Air enters each rubber tube of a soft arm through this fitting, which also hangs the tube from its mount. Put z = 0 at the tube's end, with z positive into the tube.

The tube has a 13.5 mm bore and a 2 mm latex wall, wound with thread that limits its swelling. The fitting may stiffen no more than 22 mm of it. Neighbouring tubes stand 19.5 mm away.

Behind the tube's end lies a plate from z = 0 to -9 with an open-sided slot 10.3 mm wide; the fitting slides in sideways and must be held both ways. From z = -9.4 to -11 a surrounding lip leaves room for 15.4 mm diameter. Beyond it, a polyurethane hose of 9 mm outside and 6 mm bore is pushed on by hand.

Pressure reaches 276 kPa, and a pull of 50 N may come on the arm. Supply air comes through a 2.5 mm bore. We use 36 a year.

At 36 a year a turned part needs no tooling, and acetal cuts cleanly to a smooth sealing surface. The piece is round throughout and is turned from both ends.

The nose is 19 mm long. Its 12.5 mm tip enters the bore easily, and its 14 mm ridge presses the latex outward by 0.25 mm a side, which a wound tube can still take up. Behind the ridge a 12.6 mm groove has a 10.7 mm floor, enough for two cable ties up to 4.8 mm wide. They squeeze the rubber in against an end force of 0.276 x 154 = 42 N from the air, and the pull on the arm adds to it: 42 + 50 = 92 N if one tube takes it all.

A 10 mm neck, 9.3 mm long, fits the slot. A 15 mm flange, 2 mm thick, rests on the plate and brings the hose's seat level with the lip.

The hose stem has a 7.2 mm ridge. The airway is 4 mm, wider than the supply.

CAD program (build123d, mm):

```python
"""Inlet barb."""

import math
from build123d import *

CUFF = 15.5  # the tied part of each end, which stays straight
NOSE_L, NOSE_TIP_D, NOSE_LEAD_IN = 19, 12.5, 2
RIDGE_D, GROOVE_D = 14, 12.6  # the ridges press the latex lightly against its threads; the ties make the seal
GROOVE_START, FLANK = 3, 0.9  # from the tube's end; one groove, up to the cuff's end, takes both ties
NOSE_BORE, NOSE_BORE_DEPTH = 9, 13
NECK_D, BARB_FLANGE_D, BARB_FLANGE_H = 10, 15, 2
STEM_L, STEM_D, STEM_RIDGE_D, STEM_TIP_D, STEM_CONE, AIR_BORE = 14, 6.3, 7.2, 5.6, 4, 4  # for hose of 6 mm bore
EDGE = 0.4
DRILL_POINT = 118
INSERT_H = 9
HOSE_SEAT = INSERT_H + BARB_FLANGE_H
PRINT_PLAY = 0.3


def half_section(corners):
    """The sketch of a round piece from its (radius, z) corners."""
    with BuildSketch(Plane.XZ, mode=Mode.PRIVATE) as section:
        Polygon(*corners, align=None)
    return section.sketch


def cuff_outline(r, sink):
    """The (radius, z) corners of the nose under the ties, from the tube's end up: a groove, sink deep."""
    return [(r, 0), (r, GROOVE_START), (r - sink, GROOVE_START + FLANK), (r - sink, CUFF - FLANK), (r, CUFF)]


def nose_outline():
    """From the nose's tip toward the tube's end: a lead-in, the ridge, and the groove under the ties."""
    return [(NOSE_TIP_D / 2, NOSE_L), (RIDGE_D / 2, NOSE_L - NOSE_LEAD_IN), *cuff_outline(RIDGE_D / 2, (RIDGE_D - GROOVE_D) / 2)[:0:-1]]


def stem_outline(z, way, ridge_d=STEM_RIDGE_D):
    """A barb for the hose, from its root at z to its tip."""
    ridge = z + way * (STEM_L - STEM_CONE)
    return [(STEM_D / 2, z), (STEM_D / 2, ridge - way * (ridge_d - STEM_D) / 2), (ridge_d / 2, ridge), (STEM_TIP_D / 2, z + way * STEM_L)]


def neck_outline():
    """Between the nose and the flange; it slides into the plate's slot, and INSERT_H is the plate's thickness."""
    return [(RIDGE_D / 2, PRINT_PLAY), (NECK_D / 2, PRINT_PLAY), (NECK_D / 2, -INSERT_H), (BARB_FLANGE_D / 2, -INSERT_H)]


def barb_outline():
    flange = BARB_FLANGE_D / 2
    return nose_outline() + neck_outline() + [(flange, EDGE - HOSE_SEAT), (flange - EDGE, -HOSE_SEAT)] + stem_outline(-HOSE_SEAT, -1)


def drilled(d, depth):
    """A hole in the nose, with the drill's point."""
    return [(0, NOSE_L), (d / 2, NOSE_L), (d / 2, NOSE_L - depth), (0, NOSE_L - depth - d / 2 / math.tan(math.radians(DRILL_POINT / 2)))]


with BuildPart() as barb:
    revolve(half_section([(0, NOSE_L), *barb_outline(), (0, -HOSE_SEAT - STEM_L)]), Axis.Z)
    revolve(half_section(drilled(NOSE_BORE, NOSE_BORE_DEPTH)), Axis.Z, mode=Mode.SUBTRACT)
    Hole(AIR_BORE / 2)

result = barb.part
```
